The gap between a handle and the slim stabilised fork in front of it needs a fairing that hides and shields the soft seal, moves with the fork and never touches the handle. From the middle of the tilt axis (the sideways axis is 7 mm behind it), the handle's front is 43 x 27 mm, from 11.2 below the axis to 15.8 above, bowed to R80, with its foremost point at 15.7; the fork's sleeve begins at 33.5 with an oval end 16.2 wide, from 3.8 below the axis to 12.9 above; and swings reach 8° each way. Through it runs an arm 9.4 x 6.2 with R1.5 corners at the front end (from 0.2 to 6.4 above the axis), a key with a 12.4 x 10 root (from 1.9 below the axis to 8.1 above) butts against it there and is glued to it, and a separate 1.2 mm cover closes the rear from 17.6 on; expect wiping, splashes, a push of up to 40 N from the sleeve when food is speared, and 20,000 pieces a year.

Two ends are given, a broad handle and a narrow sleeve, so the collar is a hollow loft: 33.5 x 20 mm at the rear, 16.2 x 16.7 in front, where it runs flush into the sleeve. The rear rim is bowed to follow the handle and leaves 1.5 mm at the middle. At 8° of tilt its top edge, 13.5 above the axis and 17.2 ahead of it, moves back by 13.5 × sin 8° + 17.2 × (1 − cos 8°) = 2.0 mm, more than that gap, but it also rises by 2.3 mm to where the handle's front rounds away. With both axes at their stops the rim's upper corners come close, which must be tried.

Its one real load is the sleeve's 40 N. Round the key's root, where the recess leaves 1.2 mm of the front wall over some 38 mm, a lever of 3 mm gives 40 × 3 / (38 × 1.2² / 6) = 13 MPa in bending, against about 50 that PC-ABS bears, and the glue on the root's 50 mm² sees 0.8 MPa. So white PC-ABS with a 1.9 mm wall is enough. The rear is thinned to 1.2 to form a ledge for the cover.

The front wall is 2 mm thick. Its hole fits the arm with 0.1 of play, and a recess 0.8 deep takes the key's root, which lines the two up and hides the joint. Everything draws along the arm's direction, so two mould halves do without slides. For this the recess opens toward the front by 1° from its floor: if it followed the key's taper, it would be 0.04 mm a side tighter at its mouth than at its floor, which is an undercut. The key has 0.1 of play at the floor and 0.15 at the mouth.

The part in build123d (millimetres):

```python
"""Collar. y runs toward the fork from the handle's rear tip, z up from the handle's seam: the middle of the tilt axis lies at y = 55, z = -2.5."""

import functools
import math
from bisect import bisect
from itertools import accumulate
from build123d import *

SEAM = 26.4  # height of the handle's seam above its lowest point; here it only sizes a cutter
FRONT_R = 80  # bow of the handle's front face, seen from above; without effect here, as bow stays 0
SKIN_DRAFT, DRAFT = 1.5, 1
PLAY = 0.1  # a side, where mouldings locate each other
SPINE_KEY = (88.5, 9.4, -2.3, 3.9, 1.5)
COLLAR_Y, COLLAR_BOW_R, JOINT_Y = 72.2, 130, 88.5
JOINT_SECTION = (JOINT_Y, 8.1, -6.3, 10.4, 2, 2.5, 2.2)
COLLAR = [(70.2, 17.3, -9.2, 11.1, 1, 2.4, 2.4), (76, 13.8, -8.2, 10.8, 1.3, 2.4, 2.3), (81, 10.8, -7.4, 10.6, 1.6, 2.4, 2.2), (85, 8.9, -6.8, 10.5, 1.8, 2.5, 2.2), JOINT_SECTION]
COLLAR_WALL, COLLAR_RIM, COLLAR_FRONT_T, KEY_RECESS = 1.9, 1.2, 2, 0.8
COVER_Y, COVER_T = 72.6, 1.2
KEY = [(JOINT_Y - KEY_RECESS, 6.2, -4.4, 5.6, 0.5, 4, 2.8), (113.5, 5, -3.1, 4.3, 0.5, 4, 2.8)]  # round above, flat below


def tan(degrees):
    return math.tan(math.radians(degrees))


def between(points, at):
    """The value at a place, on straight lines through (place, value) points."""
    k = min(max(bisect([p[0] for p in points], at), 1), len(points) - 1)
    (a, u), (b, v) = points[k - 1:k + 1]
    return u + (v - u) * (at - a) / (b - a)


def arch(y, half, rise, mid, n, bow=0, tilt=0):
    """Half a section across y: from the widest line on the right, over the crown, to the left. Its crown leans forward by tilt."""
    lean, fine = min(tan(SKIN_DRAFT) * abs(rise), 0.6 * half), []
    for k in range(401):
        c, r = math.cos(k * math.pi / 400), math.sin(k * math.pi / 400) ** (2 / n) if 0 < k < 400 else 0
        x = (half - lean * r) * math.copysign(abs(c) ** (2 / n), c)
        fine.append(Vector(x, y - bow * x * x / (2 * FRONT_R) + tilt * abs(rise) * r, mid + rise * r))
    run = [0, *accumulate((b - a).length for a, b in zip(fine, fine[1:]))]
    spots = [(bisect(run, s := run[-1] * k / 12) - 1, s) for k in range(1, 12)]
    points = [fine[0], *(fine[i] + (fine[i + 1] - fine[i]) * ((s - run[i]) / (run[i + 1] - run[i])) for i, s in spots), fine[-1]]
    ways = [Vector(-lean, way * tilt * abs(rise), way * rise).normalized() * (run[-1] / 12) for way in (1, -1)]
    return Edge.make_spline(points, ways, parameters=list(range(13)), scale=False)


def even(rows, count):
    """Rows at even steps, on curves that pass through the given ones and never overshoot them."""
    steps = [math.hypot(b[0] - a[0], max(abs(v - u) for u, v in zip(a[1:4], b[1:4]))) for a, b in zip(rows, rows[1:])]
    rates = [[(v - u) / h for u, v in zip(a, b)] for a, b, h in zip(rows, rows[1:], steps)]
    slopes = [rates[0], *([2 * p * q / (p + q) if p * q > 0 else 0 for p, q in zip(a, b)] for a, b in zip(rates, rates[1:])), rates[-1]]
    out = []
    for i in range(count):
        s, k = i * sum(steps) / (count - 1), 0
        while k < len(steps) - 1 and s > steps[k]:
            s, k = s - steps[k], k + 1
        t, h = s / steps[k], steps[k]
        out.append([round((1 + 2 * t) * (1 - t) ** 2 * a + t * (1 - t) ** 2 * h * p + t * t * (3 - 2 * t) * b + t * t * (t - 1) * h * q, 6)
                    for a, b, p, q in zip(rows[k], rows[k + 1], slopes[k], slopes[k + 1])])
    return out


def body(rows, ruled=False):
    """A smooth solid along y through rows such as the collar's."""
    return Solid.make_loft([Wire([arch(y, half, high - mid, mid, n_high), arch(y, half, low - mid, mid, n_low)])
                            for y, half, low, high, mid, n_low, n_high in rows], ruled)


def section_at(rows, y, grow=0):
    """The row of such a body at y, grown square to its surface."""
    fine = even(rows, 60)
    value = lambda i, at: between([(r[0], r[i]) for r in fine], at)
    out = lambda i: grow * math.hypot(1, value(i, y + 0.5) - value(i, y - 0.5))
    return (y, value(1, y) + out(1), value(2, y) - out(2), value(3, y) + out(3), *(value(i, y) for i in (4, 5, 6)))


def straight(row, start, end, grow=0):
    """The rounded rectangle of a row, drawn out from one y to another."""
    _, width, low, high, corner = row
    with BuildPart() as solid:
        with BuildSketch(Plane.XZ.offset(-end)), Locations((0, (low + high) / 2)):
            RectangleRounded(width + 2 * grow, high - low + 2 * grow, corner + grow)
        extrude(amount=end - start)
    return solid.part


def collar_inside(wall, start, end):
    return body([section_at(COLLAR, start + (end - start) * k / 7, -wall) for k in range(8)])


def key_recess(end):
    """The room for the key's root. From the floor its sides open toward the front, against the key's taper, for draft."""
    floor = KEY[0][0]
    return body([(y, *section_at(KEY, floor, PLAY + (y - floor) * tan(DRAFT))[1:]) for y in (floor, end)], ruled=True)


@functools.cache
def make_collar():
    with BuildPart() as collar:
        add(body(even(COLLAR, 20)))
        with Locations((0, COLLAR_Y - COLLAR_BOW_R)):  # the rear rim follows the handle's front
            Cylinder(COLLAR_BOW_R, 2 * SEAM, mode=Mode.SUBTRACT)
        add(collar_inside(COLLAR_RIM, COLLAR[0][0], COVER_Y + COVER_T), mode=Mode.SUBTRACT)
        add(collar_inside(COLLAR_WALL, COVER_Y, JOINT_Y - COLLAR_FRONT_T), mode=Mode.SUBTRACT)
        add(straight(SPINE_KEY, COVER_Y, JOINT_Y + 1, PLAY), mode=Mode.SUBTRACT)
        add(key_recess(JOINT_Y + 0.5), mode=Mode.SUBTRACT)
    return collar.part


result = make_collar()
```
